- Job: the flat chassis of a small camera quadcopter. It carries four motors and the control board, and a soft-mounted canopy floats on it.
- Datum: centre of the four motors, x left, y to the tail, in mm.
- Motors at (±46.4, ±32.2): four M2x4 screws from below on a 9 circle, into threads 2.2 deep. A 3.2 clip spins on the axis and reaches 0.65 below the motor face; the shaft reaches 1.3.
- Control board: M2 screws at (±18, 0) and (0, ±18). Its button at (0, -28) is pressed from below.
- Rubber dampers with 3.0 necks at (±16.3, ±28.2).
- Canopy posts pass the ends: flat inner faces at x ±10.4 near y -48, and 5.4 round posts at (±10.7, 48.9). Stop them sideways within 1 mm.
- A 2 mm wide cable tie holds a capacitor at (0, 39.3).
- Load: 1.5 N thrust per motor, and crashes.
- 3,000 a year.

The frame has to join four motors with little mass and survive knocks. I rout it from 2 mm 7075-T6 sheet. That thickness lets an M2x4 screw reach 2.0 mm into the motor's thread without coming out at the top.

Each motor stands on a pad held by two legs with an open bay between them. The narrowest leg section is 2.9 mm. If it alone took 1.5 N at 32 mm, it would see about 27 MPa, far below yield, so crashes decide the thickness.

A 4 mm hole under each motor clears the spinning clip by 0.4 mm all round. Tongues at both ends, 19.2 and 14.3 mm wide, meet the canopy's posts after about 0.8 mm. Four windows along the middle save mass, and the button is reached through one of them. Inside corners have at least 1.3 mm radius for the cutter, and the upper edges are chamfered 0.4 mm. Two 3 mm holes take the tie.

The part in build123d (millimetres):

```python
"""Frame."""

from functools import cache
from math import cos, radians, sin, sqrt
from build123d import *

MOTOR_X, MOTOR_Y = 46.4, 32.2
ROTORS = {"front left": (MOTOR_X, -MOTOR_Y, -1, 90), "rear right": (-MOTOR_X, MOTOR_Y, -1, 30),
          "front right": (-MOTOR_X, -MOTOR_Y, 1, 85), "rear left": (MOTOR_X, MOTOR_Y, 1, 147)}
M2_CLEAR = 2.2
FRAME_T = 2.0
MOTOR_PCD, CLIP_HOLE = 9.0, 4.0  # 12xx motor face: 4 x M2 on a 9 mm circle
PAD_D, PAD_LOBE_D, FRAME_BLEND, FRAME_CHAMFER = 10.0, 5.0, 1.3, 0.4
FRAME_EDGE = [(14.5, -44.2, 3), (20, -50.6, 2.5), (23.6, -47.2, 4), (45, -36.6), (45, -28), (23.8, -9.8, 2), (23.8, 9.8, 2), (45, 28), (45, 37.6), (12, 45.2, 3)]
FRONT_BAY = [(19.8, -15, 1.3), (15, -16, 2), (12, -19.4, 2), (20.3, -26.5, 4), (20.3, -31.2, 3.6), (15.3, -33.8, 1.4), (21.6, -43.2, 2.5), (39.6, -34.8, 1.5), (39.6, -29.8, 1.5)]
REAR_BAY = [(19.8, 15, 1.3), (15, 16, 2), (12, 19.4, 2), (20.3, 26.5, 4), (20.3, 32.2, 3.8), (12.6, 32.4, 1.6), (12.6, 35.6, 2), (16, 40, 2), (39.6, 35.9, 1.5), (39.6, 29.8, 1.5)]
FRAME_WINDOWS = [(0, 20, 22), (-26.5, 13, 11), (-39, 14, 8), (26, 12, 9)]  # y, width, length
WINDOW_R = 2.5
TIE_X = 5.0
TIE_Y = 39.3
SIDE_FLOAT, TONGUE_Y = 0.8, 50.5  # a tongue between each pair of posts stops the canopy sideways, 1 mm short of the board
DAMPER_X, DAMPER_Y = 16.3, 28.2
DAMPERS = [(sx * DAMPER_X, sy * DAMPER_Y) for sx in (1, -1) for sy in (-1, 1)]
DAMPER_NECK = 3.0
POSTS = [(12.4, -48.3), (10.7, 48.9)]
POST_D = 5.5
POST_FLAT_X = 10.4
BOARD_HOLES = 25.5
BOARD_SCREWS = [(BOARD_HOLES / sqrt(2) * cos(radians(a)), BOARD_HOLES / sqrt(2) * sin(radians(a))) for a in range(0, 360, 90)]


def outline(points, plane=Plane.XY):
    """A closed outline through points (u, v); a third number rounds that corner."""
    area = sum(a[0] * b[1] - b[0] * a[1] for a, b in zip(points, points[1:] + points[:1]))
    with BuildSketch(plane) as sketch:
        Polygon(*[p[:2] for p in points[::1 if area > 0 else -1]], align=None)
        for u, v, *radius in points:
            if radius:
                fillet(sketch.vertices().sort_by_distance((u, v, 0))[0], radius[0])
    return sketch.sketch


def flipped(points):
    return [(-p[0], *p[1:]) for p in points]


def both_sides(points):
    return points + flipped(points)[::-1]


def sharp_corners(sketch):
    """The vertices at which an outline kinks."""
    ways = lambda v: [e.tangent_at(t) for e in sketch.edges() for t in (0, 1) if (e.position_at(t) - Vector(v)).length < 1e-5]
    return [v for v in sketch.vertices() if len(w := ways(v)) == 2 and w[0].cross(w[1]).length > 0.02]


@cache
def make_frame():
    motors = [(x, y) for x, y, *_ in ROTORS.values()]
    front, rear = POST_FLAT_X - SIDE_FLOAT, POSTS[1][0] - POST_D / 2 - SIDE_FLOAT
    edge = [(front, -TONGUE_Y), (front, FRAME_EDGE[0][1]), *FRAME_EDGE, (rear, FRAME_EDGE[-1][1]), (rear, TONGUE_Y)]
    with BuildPart() as frame:
        with BuildSketch() as plan:
            add(outline(both_sides(edge)))
            with Locations(*motors):
                Circle(PAD_D / 2)
                with PolarLocations(MOTOR_PCD / 2, 4):
                    Circle(PAD_LOBE_D / 2)
            fillet(sharp_corners(plan.sketch_local), FRAME_BLEND)
            for bay in (FRONT_BAY, REAR_BAY):
                add([outline(bay), outline(flipped(bay))], mode=Mode.SUBTRACT)
            for y, width, length in FRAME_WINDOWS:
                with Locations((0, y)):
                    RectangleRounded(width, length, WINDOW_R, mode=Mode.SUBTRACT)
        extrude(amount=FRAME_T)
        chamfer(frame.edges().group_by(Axis.Z)[-1], FRAME_CHAMFER)
        with Locations(*motors):
            Hole(CLIP_HOLE / 2)
            with PolarLocations(MOTOR_PCD / 2, 4):
                Hole(M2_CLEAR / 2)
        with Locations(*BOARD_SCREWS):
            Hole(M2_CLEAR / 2)
        with Locations(*DAMPERS, (TIE_X, TIE_Y), (-TIE_X, TIE_Y)):
            Hole(DAMPER_NECK / 2)
    return frame.part


result = make_frame()
```
